The encoder of a servo motor rides on the shaft's tail. Its body must be kept from turning, yet be free to follow the shaft. Design the link between body and case. Datum: the encoder's front face and the axis.

- Encoder: 37 mm across; two M2.5 threads at x = ±14. Its 14 mm hub turns in the middle and stands out forward.
- Case: two bosses 7.5 mm across with M3 threads at y = ±31.5; their faces look rearward and lie 4 mm ahead of the datum.
- The shaft's end shifts about 0.1 mm along the axis as the motor warms, and runs out slightly.
- Any turning of the body is a feedback error.
- At assembly the body must be trimmed by at least 5° each way and then locked, with all screws driven from the rear on the case side.
- 116 °C; 10,000 a year.

Stiff in its plane and soft across it: that is a thin flat spring. The tether is stamped from 0.2 mm 301 spring strip, which keeps its temper at 116 °C.

A central plate lies on the encoder's face, with an 18 mm hole that clears the turning hub by 2 mm all round. Two arms 16 mm wide run up and down to the bosses. Their width resists rotation, while their thinness lets them flex when the shaft shifts or wobbles.

Each arm steps forward by 3.8 mm just outside the encoder's rim; with the strip's own thickness that meets the boss faces 4 mm ahead. The bends have a 1.2 mm inside radius, six times the thickness, so that hard strip doesn't crack.

The M3 screws pass through curved slots on the 31.5 mm radius, which give ±6° of trim. The encoder's own screws have plain 2.9 mm holes.

CAD program (FreeCAD, mm):

```python
"""Tether. Stiff about the axis, soft along it; its slots let the encoder's body be trimmed by 6 degrees each way."""

import math

import FreeCAD as App
import Part
from FreeCAD import Vector

FLANGE_T = 10
HOUSING_L = 101.5
CLEAR_M25 = 2.9
CLEAR_M3 = 3.4
TETHER_R = 31.5
TETHER_SEAT = -8.5
ENCODER_AT = -119.5
ENCODER_FACE = -4.5
ENCODER_HOLES = 14
TETHER_T, TETHER_BEND_R, TETHER_W, TETHER_BORE = 0.2, 1.2, 16, 18
TETHER_HALF, TETHER_KNEE, TETHER_END, TETHER_SWING = 18.5, 19.5, 35.5, 6
JOINT_AT = -FLANGE_T - HOUSING_L
TETHER_STEP = JOINT_AT + TETHER_SEAT - ENCODER_AT - ENCODER_FACE - TETHER_T


def both_sides(half):
    return [*half, *[(-x, y, r) for x, y, r in reversed(half)]]


def outline(corners):
    """A polygon whose corners each have their own radius."""
    points = [Vector(x, y, 0) for x, y, _ in corners]
    bends = []
    for i, (*_, r) in enumerate(corners):
        p = points[i]
        back = (points[i - 1] - p).normalize()
        ahead = (points[(i + 1) % len(points)] - p).normalize()
        half_angle = back.getAngle(ahead) / 2
        reach = r / math.tan(half_angle)
        middle = p + (back + ahead).normalize() * (r / math.sin(half_angle) - r)
        bends.append((p + back * reach, middle, p + ahead * reach, r))
    edges = []
    for i, (start, middle, end, r) in enumerate(bends):
        edges.append(Part.LineSegment(bends[i - 1][2], start).toShape())
        if r > 0:
            edges.append(Part.Arc(start, middle, end).toShape())
    return Part.Face(Part.Wire(edges))


def tether_outline(end):
    return both_sides([(TETHER_W / 2, end, 2), (TETHER_W / 2, 13, 2), (TETHER_HALF, 5, 3),
                       (TETHER_HALF, -5, 3), (TETHER_W / 2, -13, 2), (TETHER_W / 2, -end, 2)])


def polar(radius, angle):
    return Vector(radius * math.cos(math.radians(angle)), radius * math.sin(math.radians(angle)), 0)


def tether_slots():
    slots = []
    r = CLEAR_M3 / 2
    for angle in (90, 270):
        a, b = angle - TETHER_SWING, angle + TETHER_SWING
        arcs = [
            Part.Arc(polar(TETHER_R + r, a), polar(TETHER_R + r, angle), polar(TETHER_R + r, b)),
            Part.Arc(polar(TETHER_R + r, b), polar(TETHER_R, b) + polar(r, b + 90), polar(TETHER_R - r, b)),
            Part.Arc(polar(TETHER_R - r, b), polar(TETHER_R - r, angle), polar(TETHER_R - r, a)),
            Part.Arc(polar(TETHER_R - r, a), polar(TETHER_R, a) + polar(r, a - 90), polar(TETHER_R + r, a)),
        ]
        slots.append(Part.Face(Part.Wire([arc.toShape() for arc in arcs])))
    return slots


outer, rise = TETHER_BEND_R + TETHER_T, TETHER_STEP
half = [(TETHER_KNEE, 0, outer), (TETHER_KNEE, rise, TETHER_BEND_R), (TETHER_END, rise, 0), (TETHER_END, rise + TETHER_T, 0),
        (TETHER_KNEE - TETHER_T, rise + TETHER_T, outer), (TETHER_KNEE - TETHER_T, TETHER_T, TETHER_BEND_R)]
up = Vector(0, 0, rise + TETHER_T)

profile = outline(both_sides(half))
# x to Y, y to Z
profile.Placement = App.Placement(Vector(-TETHER_HALF, 0, 0), App.Rotation(Vector(1, 1, 1), 120))
tether = profile.extrude(Vector(2 * TETHER_HALF, 0, 0))
tether = tether.common(outline(tether_outline(TETHER_END)).extrude(up))

cutters = [Part.makeCylinder(TETHER_BORE / 2, rise + 2, Vector(0, 0, -1))]
for x in (-ENCODER_HOLES, ENCODER_HOLES):
    cutters.append(Part.makeCylinder(CLEAR_M25 / 2, rise + 2, Vector(x, 0, -1)))
for slot in tether_slots():
    cutters.append(slot.extrude(up * 2))
tether = tether.cut(cutters)

result = tether
Part.show(result)
```
